- The see-through blue face pane of a toy robot. Two 5 mm lamps shine through it from behind, at (±23, z 187.3).
- Datum: head's centre line, floor, and the head's seam plane; depth counts forward.
- It lies in a recess of the head's domed face, 1.3 deep. The recess edge runs 0.4 outside an outline with corners at (0, 163), (±41, 176.2), (±39, 200.3), (±27, 207.5) and (±21.8, 200.2). The bottom corner is rounded to a radius of 120, so the recess edge is lowest at z 168.7.
- In the recess are two wells 5 across at (0, 196.6) and (0, 173), their floors at depth 31, with 2.5 holes for 2.3 x 8 tapping screws from behind. The wall there is 1.5.
- Four 2.3 holes lie at (±32.5, 201) and (±37.5, 179).
- Children will pick at the edge; it must not lift.
- 200,000 a year, used indoors.

Lamps have to show through and the face should gloss, so this is tinted polystyrene, injection moulded. It is clear and stiff, but brittle, so I avoid snap hooks.

The outer skin follows the head's own curve and stands 0.4 mm proud. The back stays 0.1 mm off the recess floor, which makes the pane 1.6 mm thick. The 0.4 mm gap round the edge also leaves room for the stub of the gate on the lower edge.

Two 4.6 mm posts stand on the well floors and take the screws from inside the head, so no screw head shows in front; the posts and the screws in them can still be seen faintly through the tint. Their 1.8 mm pilots go on to the pane's back, 9 mm deep in the upper post and 11 mm in the lower. For the 6.5 mm of screw that passes the wall, 7.2 mm would do, but beyond such pilots each post would be a solid lump 4.8 mm across behind a 1.6 mm pane, and would leave a plain sink mark in the gloss. The ring that stands there instead is 1.5 mm thick, and leaves a faint one. Both posts are on the centre line, so four 2 mm pegs near the corners keep the pane's ends in line. If they were left to slide in their holes, nothing would hold the ends down, 41 mm from the screws. Under 10 N there, a flat strip of polystyrene 30 mm wide and 1.6 mm thick would bend 10 × 41³ / (3 × 3200 × 10.2) = 7 mm; even if the dome makes the pane four times as stiff, a picked edge would lift nearly 2 mm. So once the screws are in, assembly puts a drop of cement on each of the four pegs from inside the head, and welds them to its ABS wall. The cement is MEK thickened with dissolved ABS: it dissolves both plastics, and is too thick to creep under the pane and cloud it. The corner that stands out farthest past a peg is then 8.5 mm away from it, and under 10 N a strip 10 mm wide bends 10 × 8.5³ / (3 × 3200 × 3.4) = 0.2 mm there. That pulls the peg with about 13 N, on a weld 2 mm across and 2 mm long: 13 / (π × 2 × 2) = 1 MPa, which a sound weld carries several times over. The edge gives most at the bottom, midway between the lower post and a peg 38 mm from it: under 10 N a flat strip 10 mm wide would bend 10 × 38³ / (48 × 3200 × 3.4) = 1.1 mm there, or 0.3 mm if the dome makes it four times as stiff. The pane's back lies 1.2 mm below the head's skin, so even 1.1 mm would not bring it out of the recess for a fingernail to get under. All posts and pegs point straight back and leave the mould in one pull, with 0.6° of draft; ejector sleeves push the posts off the straight pins that core their pilots.

CAD program (build123d, mm):

```python
"""Visor."""

import math
from functools import cache
from build123d import *

CUT = Mode.SUBTRACT
FRONT = 1
XZ = Plane.XZ


def both(half):
    """A closed outline from its right half, bottom to top."""
    return half + [(-p[0], *p[1:]) for p in reversed(half) if p[0]]


def pair(*points):
    """Each point and its mirror image."""
    return [(k * p[0], *p[1:]) for p in points for k in (-1, 1)]


def sin(angle):
    return math.sin(math.radians(angle))


def cos(angle):
    return math.cos(math.radians(angle))


def tan(angle):
    return math.tan(math.radians(angle))


DRAFT = 0.6
SKIN_DRAFT = 2
PILOT = 1.8
SPIGOT_D = 4.6
LOFT_ANGLES = (0, 6, 13, 21, 29, 37, 45, 53, 61, 69, 76, 82, 87)  # of the sections, from outline to summit
HEAD = (XZ, (0, 180), (43.5, 44), both([(0, 139, 2.35), (17, 139.7, 2.35), (34.5, 143.3, 2.35), (46.5, 150.2, 2.3), (54.3, 161, 2.3), (58.5, 179, 2.3),
                                        (56, 193, 2.3), (48, 204.8, 2.3), (36, 213.7, 2.35), (19, 220, 2.4), (0, 222, 2.4)]))
VISOR = both([(0, 163, 120), (41, 176.2, 1.5), (39, 200.3, 2), (27, 207.5, 1.2), (21.8, 200.2, 0.8)])
PANE_SUNK = 1.3
PANE_PROUD = 0.4
VISOR_POSTS, VISOR_SEAT = [(0, 196.6), (0, 173)], 31
VISOR_PEGS = pair((32.5, 201, 27), (37.5, 179, 29))  # cemented to the head's wall from inside


@cache
def _loft(plane, summit, high, outline, side, inset, past):
    plane, high, count = Plane(*plane), high - inset, min(2 * len(outline), 32)
    points = [Vector(p) for p in outline]
    way = (points[1] - points[0]).normalized() + (points[0] - points[-1]).normalized()
    rim = Edge.make_spline(points + points[:1], [way.normalized()] * 2, scale=False)
    rays = []
    for k in range(count):
        p, t = rim.position_at(k / count), rim.tangent_at(k / count)
        rays.append((Vector(p.X, p.Y) + Vector(-t.Y, t.X).normalized() * inset - Vector(summit), p.Z))
    sections, half = [], count // 2
    for angle in LOFT_ANGLES:
        ring = []
        for ray, n in rays:
            out, up = (v / (cos(angle) ** n + sin(angle) ** n) ** (1 / n) for v in (cos(angle), sin(angle)))
            up = 1 if angle == LOFT_ANGLES[-1] else up
            out *= 1 - tan(SKIN_DRAFT) * up * high / ray.length
            ring.append(plane.from_local_coords(Vector(summit) + ray * out + Vector(0, 0, side * (up * (high + past) - past))))
        ways = [((ring[k + 1] - ring[k - 1]) * 8 - (ring[k + 2] - ring[k - 2])) / 12 for k in (0, half)]
        arcs = (ring[:half + 1], ways), (ring[half:] + ring[:1], ways[::-1])
        sections.append(Wire([Edge.make_spline(*arc, parameters=list(range(half + 1)), scale=False) for arc in arcs]))
    return Solid.make_loft(sections)


def pillow(form, side, inset=0, past=0):
    """Half of a sculpted body, lofted from its outline to its summit. inset moves its skin inward; past carries it beyond the parting."""
    plane, summit, heights, points = form
    return _loft(tuple(tuple(v) for v in (plane.origin, plane.x_dir, plane.z_dir)), summit, heights[side < 0], tuple(points), side, inset, past)


def outline(points, grow=0):
    """A flat face through corners (u, v, radius), grown all round."""
    corners = [(Vector(p[0], p[1]), p[2] if len(p) > 2 else 0) for p in points]
    if sum(a.cross(b).Z for (a, _), (b, _) in zip(corners, corners[1:] + corners[:1])) < 0:
        corners.reverse()
    bends = []
    for k, (p, r) in enumerate(corners):
        a, b = (p - corners[k - 1][0]).normalized(), (corners[(k + 1) % len(corners)][0] - p).normalized()
        half = math.atan2(a.cross(b).Z, a.dot(b)) / 2
        out = Vector((a + b).Y, -(a + b).X).normalized()
        p, r = p + out * grow / math.cos(half), max(r + math.copysign(1, half) * grow, 0) if r else 0
        reach = r * abs(math.tan(half))
        bends.append((p - a * reach, p - out * math.copysign(r / math.cos(half) - r, half), p + b * reach))
    edges = []
    for (start, middle, end), following in zip(bends, bends[1:] + bends[:1]):
        if (end - start).length > 1e-4:
            edges.append(Edge.make_three_point_arc(start, middle, end))
        if (following[0] - end).length > 1e-4:
            edges.append(Edge.make_line(end, following[0]))
    return Face(Wire(edges))


def prism(plane, points, start, end, draft=0, grow=0):
    """An outline extruded from depth start to depth end; it widens on the way by draft."""
    if draft > 0:
        start, end, grow = end, start, grow + abs(end - start) * tan(draft)
    way, length = math.copysign(1, end - start), abs(end - start)
    face = outline([(way * p[0], *p[1:]) for p in points], grow)
    solid = Solid.extrude_taper(face, (0, 0, length), abs(draft)) if draft else Solid.extrude(face, (0, 0, length))
    return Plane(plane.origin + plane.z_dir * start, plane.x_dir * way, plane.z_dir * way) * solid


def rod(plane, at, d, start, end, draft=0):
    """A round feature, d across at depth start; it widens toward depth end by draft."""
    way, length = math.copysign(1, end - start), abs(end - start)
    base = Plane(plane.from_local_coords((at[0], at[1], start)), plane.x_dir * 0.8 + plane.y_dir * 0.6, plane.z_dir * way)
    return Solid.make_cone(d / 2, d / 2 + length * tan(draft), length, base) if draft else Solid.make_cylinder(d / 2, length, base)


def pane_skin(form, points):
    """A clear pane that lies in a recess of a front shell."""
    return pillow(form, FRONT, -PANE_PROUD) & prism(XZ, points, 18, 50)


@cache
def visor_room():
    with BuildPart() as room:
        add(pillow(HEAD, FRONT, PANE_SUNK - 0.1, 0.6))
        posts = [rod(XZ, p, SPIGOT_D, VISOR_SEAT, 50, DRAFT) - rod(XZ, p, PILOT, VISOR_SEAT - 1, 51) for p in VISOR_POSTS]  # hollow to the pane's back, against sink marks
        add(posts + [rod(XZ, p, 2, p[2], 50, DRAFT) for p in VISOR_PEGS], mode=CUT)
    return room.part


skin = pane_skin(HEAD, VISOR)
room = visor_room()

with BuildPart() as piece:
    add(skin)
    add(room, mode=CUT)

result = piece.part
```
